This part fixes a small motor to the top of an iron chassis and lets a fitter set the belt. Positions count from the motor's axis, with y towards the driven shaft 67 mm away. The motor stands on top, shaft down through a 42 mm wide notch in the chassis. It is 42 mm across and weighs 166 g, with a centring spigot of 16 mm, 1.5 mm high, and M3 threads 6 mm deep at (±10, ±10). The chassis has M4 threads at (±30, 0). The belt pulls along y, 18.5 mm below the chassis top, for which 50 N is allowed, and needs about 2 mm of adjustment either way. A counterweight sweeps past at y 27. It works dry, indoors, and 3,000 are needed a year.

Everything lies in one plane, so a flat plate does the job with no bend and no press tool. At this number it is laser cut from 2 mm DC01 sheet and zinc plated.

The belt pulls below the plate and tilts it with 50 x 18.5 = 930 N mm. The plate therefore lies flat on the iron on both sides of the notch, where the two M4 screws hold it down. Two millimetres is more than the 1.5 mm spigot, and lets an M3 x 6 screw take 4 mm of thread without reaching the bottom.

The adjustment is in the two chassis holes: slots 8.5 mm long and 4.5 mm wide, lying along the belt, give an M4 screw just over 2 mm each way. The motor itself is held in a 16.3 mm hole and four round ones, so it can't shift on the plate.

The outline is 76 x 44 mm. Moved fully towards the shaft, its edge reaches y 24.3 and still clears the counterweight.

The model, in CadQuery:

```python
"""Motor bracket."""

import cadquery as cq


def grid(x, y):
    return [(i * x, j * y) for i in (-1, 1) for j in (-1, 1)]


MOTOR_SPIGOT = 16
MOTOR_HOLES = grid(10, 10)
BRACKET, BRACKET_T, BRACKET_SCREW, BRACKET_SLOT = (76, 44, 3), 2, 30, (8.5, 4.5)

length, width, corner_radius = BRACKET

bracket = (
    cq.Workplane("XY")
    .box(length, width, BRACKET_T, centered=(True, True, False))
    .edges("|Z")
    .fillet(corner_radius)
    .faces(">Z")
    .workplane(origin=(0, 0, BRACKET_T))
    .hole(MOTOR_SPIGOT + 2 * 0.15)
    .pushPoints(MOTOR_HOLES)
    .hole(2 * 1.7)
    .pushPoints([(-BRACKET_SCREW, 0), (BRACKET_SCREW, 0)])
    .slot2D(*BRACKET_SLOT, angle=90)
    .cutThruAll()
)

result = bracket
```
